A toothed belt drives the ball screw of a linear actuator; the pulley on the screw's shaft is wanted. Axial positions are from the shaft's shoulder.
- Shaft: 11.97 mm diameter with two flats 9.97 mm across, from 0 to 17.5 mm. A ball bearing follows at 18.5 mm, and a lock nut of 25 mm diameter ends 0.5 mm before the shoulder.
- Belt: HTD 3M, 9 mm wide, running between 7.5 and 16.5 mm. The motor's pulley has 30 teeth and flanges that guide the belt.
- The screw must turn 1.25 times for each motor turn.
- Torque 1.5 N m at peak, reversing often; 4,500 rpm.
- Free radius around the shaft: 20 mm.
- No play may develop in the drive.
- 3,000 a year, dry and enclosed.

30 / 1.25 gives 24 teeth. Toothed bar in 6061-T6 has them already, so the piece is sawn off and turned true to the teeth; at 3,000 a year this saves cutting teeth. The motor's pulley guides the belt, so no flanges are needed here.

The toothed part is 11 mm wide, 1 mm more than the belt on each side. In front of it the teeth are turned away to a 19 mm hub, 6.5 mm long, which reaches the shaft's shoulder. The whole is 17.5 mm long and clears the bearing by 1 mm.

The bore is broached to 12 mm with two flats 10 mm apart. They carry the torque: 1.5 N m gives about 8 MPa on average on the loaded halves. Reversing would hammer the 0.03 mm of play, so an M4 set screw in the hub presses on one flat. It sits outside the belt's track and also holds the pulley axially. Thread locker keeps it from working loose.

The part in build123d (millimetres):

```python
"""Screw pulley. The flats in its bore carry the torque; a set screw in its hub takes up their play and holds it against the shaft's shoulder."""

import math
from build123d import *

STROKE = 350
LEAD_IN = 0.5
EDGE = 0.3
TUBE_LENGTH = STROKE + 126
REAR_SEAT_DEPTH = 31
RECESS_DEPTH = 3
THRUST_WIDTH = 9
STOPPER_LENGTH = 10
SHAFT_FLANGE = 8
LOCK_NUT_THICK = 8
SHAFT_SEAT_D = 12
SHAFT_FLATS = 10
BELT_PITCH = 3
BELT_CORD = 0.38
SCREW_TEETH = 24
GROOVE_DEPTH, GROOVE_R, GROOVE_TIP_R, FLANK_ANGLE = 1.28, 0.91, 0.3, 7
TEETH_AT, TEETH_WIDTH = TUBE_LENGTH + 15, 11
SCREW_HUB_D = 19
SET_SCREW = 4
HOUSING_AT = TUBE_LENGTH - REAR_SEAT_DEPTH
STOPPER_AT = HOUSING_AT + RECESS_DEPTH
THRUST_AT = STOPPER_AT + STOPPER_LENGTH
THRUST_END = THRUST_AT + 2 * THRUST_WIDTH
SHAFT_AT = THRUST_AT - SHAFT_FLANGE
FROM_BASE = (Align.CENTER, Align.CENTER, Align.MIN)


def half_section(outside, bore=None):
    """The sketch of a turned piece, from its outline and its bore, both in rising z."""
    inside = bore or [(0, outside[0][1]), (0, outside[-1][1])]
    with BuildSketch(Plane.XZ) as section:
        Polygon(*[(d / 2, z) for d, z in inside[:1] + outside + inside[:0:-1]], align=None)
    return section.sketch


def barrel(d, start, end, first=LEAD_IN, last=LEAD_IN):
    """A plain outside diameter with a chamfer at either end."""
    return [(d - 2 * first, start)] * bool(first) + [(d, start + first), (d, end - last)] + [(d - 2 * last, end)] * bool(last)


def radial(z, turn=0.0, r=0.0):
    """A place at this height and radius whose Z points outward: straight up, or turned from there about the axis."""
    return Rotation(0, 0, turn) * Location((0, r, z), (-90, 0, 0))


SHAFT_THREAD_END = THRUST_END - SHAFT_AT + LOCK_NUT_THICK + LEAD_IN


def pulley_d(teeth):
    return round(teeth * BELT_PITCH / math.pi - 2 * BELT_CORD, 2)


def round_tooth(height, radius, blend, rim=None):
    """A belt tooth or a pulley groove, pointing toward -X from its land: a straight land, or a rim of this radius."""
    lean = math.radians(FLANK_ANGLE)
    centre, along, across = Vector(radius - height, 0), Vector(math.cos(lean), math.sin(lean)), Vector(-math.sin(lean), math.cos(lean))
    start = centre + across * (radius + blend)
    if rim:
        reach = start + Vector(rim, 0)
        flank = math.sqrt((rim - blend) ** 2 - reach.dot(across) ** 2) - reach.dot(along)
        out = (reach + along * flank).normalized()
    else:
        flank, out = (-blend - start.X) / along.X, Vector(1, 0)
    low, high, land = centre + across * radius, centre + across * radius + along * flank, start + along * flank + out * blend
    with BuildSketch() as tooth:
        with BuildLine():
            RadiusArc((-height, 0), low, radius)
            Line(low, high)
            RadiusArc(high, land, -blend)
            Polyline(land, (blend, land.Y), (blend, 0))
            mirror(about=Plane.XZ)
        make_face()
    return tooth.sketch


def toothed_section(teeth):
    """The section of the toothed bar that a pulley is cut from; one groove is straight up."""
    rim = pulley_d(teeth) / 2
    groove = round_tooth(GROOVE_DEPTH, GROOVE_R, GROOVE_TIP_R, rim)
    with BuildSketch() as section:
        Circle(rim)
        with PolarLocations(rim, teeth, 90):
            add(groove, mode=Mode.SUBTRACT)
    return section.sketch


SCREW_PULLEY_AT = SHAFT_AT + SHAFT_THREAD_END
SCREW_HUB = TEETH_AT - SCREW_PULLEY_AT
PULLEY_LENGTH = SCREW_HUB + TEETH_WIDTH
SCREW_SET_AT = SCREW_HUB / 2
SCREW_PULLEY_OUTSIDE = [*barrel(SCREW_HUB_D, 0, SCREW_HUB, EDGE, 0), *barrel(pulley_d(SCREW_TEETH) + 2 * EDGE, SCREW_HUB, PULLEY_LENGTH, 0, 2 * EDGE)]


def driving_bore():
    """The screw pulley's bore, with its two flats."""
    with BuildSketch() as bore:
        Circle(SHAFT_SEAT_D / 2)
        Rectangle(2 * SHAFT_SEAT_D, SHAFT_FLATS, mode=Mode.INTERSECT)
    return bore.sketch


with BuildPart() as pulley:
    extrude(toothed_section(SCREW_TEETH), PULLEY_LENGTH)
    revolve(half_section(SCREW_PULLEY_OUTSIDE), Axis.Z, mode=Mode.INTERSECT)
    extrude(driving_bore(), PULLEY_LENGTH, mode=Mode.SUBTRACT)
    revolve(half_section([(SHAFT_SEAT_D + 2 * EDGE, 0), (SHAFT_FLATS - 2 * EDGE, (SHAFT_SEAT_D - SHAFT_FLATS) / 2 + 2 * EDGE)]), Axis.Z, mode=Mode.SUBTRACT)
    with Locations(radial(SCREW_SET_AT)):
        Cylinder(SET_SCREW / 2, SCREW_HUB_D, align=FROM_BASE, mode=Mode.SUBTRACT)

result = pulley.part
```
